To know whether it is under water, a pool cleaner senses a tiny current between two metal points on the underside of its sealed housing. Design the point; both are alike, so 100,000 a year.

Datum is the housing's outer face. The plastic there is 5 mm thick round each point, and the point is placed in the mould before the plastic is injected. Inside, potting resin covers the region from 2.5 to 8.5 mm. Beyond it a crimped socket for a 3 mm round pin slips on and needs at least 5 mm of grip. The two centres are 16 mm apart.

Outside there is chlorinated water at 15 kPa and the odd scrape on a pool liner. Inside must stay dry for years, and the pin must not turn loose when the socket is pushed on or pulled off.

Chlorinated water and a standing sensing current would soon eat plated steel, so the contact is 316 stainless, passivated. It has the form of a rivet, which can be headed from 3 mm wire in two blows with almost no waste, a good match for 100,000 a year.

The head is 6 mm across and 1.5 mm high. It lies outside, flat on the housing, where it gives the water a clean surface and stops the pin from being pushed inward. Its rim is chamfered by 0.4 mm for the liner's sake.

The shank is 14 mm long: 5 mm in plastic, resin up to 8.5 mm, and 5.5 mm left for the socket. A square, sharp end would catch in the socket's mouth, so it has a chamfer of 0.4 mm, which leaves 5.1 mm of grip. Between 2 and 3.2 mm a groove is rolled to 2.5 mm diameter. The housing's plastic flows into it and locks the pin against a pull, and it lengthens the path for any water that creeps along the metal.

The groove is round, though, and does not lock the pin against turning: with the groove alone, only the plastic's grip and the resin's bond would hold it when the socket is twisted on or off, and a turn would break the resin's seal. So the shank has a straight knurl of 20 teeth from 3.6 to 4.6 mm, 3.2 mm across its crests, rolled together with the groove. It ends 0.4 mm short of the plastic's inner face, where the mould closes on smooth shank.

The part in FreeCAD (millimetres):

```python
"""Water contact. The head's back lies on z = 0; the lead's crimped socket slips on to the shank."""

import math
import FreeCAD as App
import Part
from FreeCAD import Vector

CONTACT_D, CONTACT_HEAD, CONTACT_HEAD_H, CONTACT_L = 3, 6, 1.5, 14
CONTACT_GROOVE, GROOVE_FROM, GROOVE_TO = 2.5, 2, 3.2  # anchors it in the shell
KNURL_D, KNURL_FROM, KNURL_TO, KNURL_TEETH, KNURL_NOTCH = 3.2, 3.6, 4.6, 20, 0.3  # keeps it from turning there


def edges_at(shape, z):
    """The edges centred at a height."""
    return [e for e in shape.Edges if abs(e.CenterOfMass.z - z) < 1e-4]


head = Part.makeCylinder(CONTACT_HEAD / 2, CONTACT_HEAD_H, Vector(0, 0, -CONTACT_HEAD_H))
head = head.makeChamfer(0.4, edges_at(head, -CONTACT_HEAD_H))
shank = Part.makeCylinder(CONTACT_D / 2, CONTACT_L)
shank = shank.makeChamfer(0.4, edges_at(shank, CONTACT_L))  # leads into the socket
contact = head.fuse(shank).removeSplitter()

groove = Part.makeCylinder(CONTACT_D, GROOVE_TO - GROOVE_FROM, Vector(0, 0, GROOVE_FROM))
groove = groove.cut(Part.makeCylinder(CONTACT_GROOVE / 2, GROOVE_TO - GROOVE_FROM, Vector(0, 0, GROOVE_FROM)))
contact = contact.cut(groove)

# straight knurl: a collar, notched by squares that stand on their corners
collar = Part.makeCylinder(KNURL_D / 2, KNURL_TO - KNURL_FROM, Vector(0, 0, KNURL_FROM))
contact = contact.fuse(collar).removeSplitter()
r, d = KNURL_D / 2, KNURL_NOTCH / math.sqrt(2)
square = Part.makePolygon([
    Vector(r - d, 0, KNURL_FROM),
    Vector(r, -d, KNURL_FROM),
    Vector(r + d, 0, KNURL_FROM),
    Vector(r, d, KNURL_FROM),
    Vector(r - d, 0, KNURL_FROM),
])
notch = Part.Face(square).extrude(Vector(0, 0, KNURL_TO - KNURL_FROM))
notches = [notch.rotated(Vector(0, 0, 0), Vector(0, 0, 1), i * 360 / KNURL_TEETH) for i in range(KNURL_TEETH)]
contact = contact.cut(notches)

result = contact
Part.show(result)
```
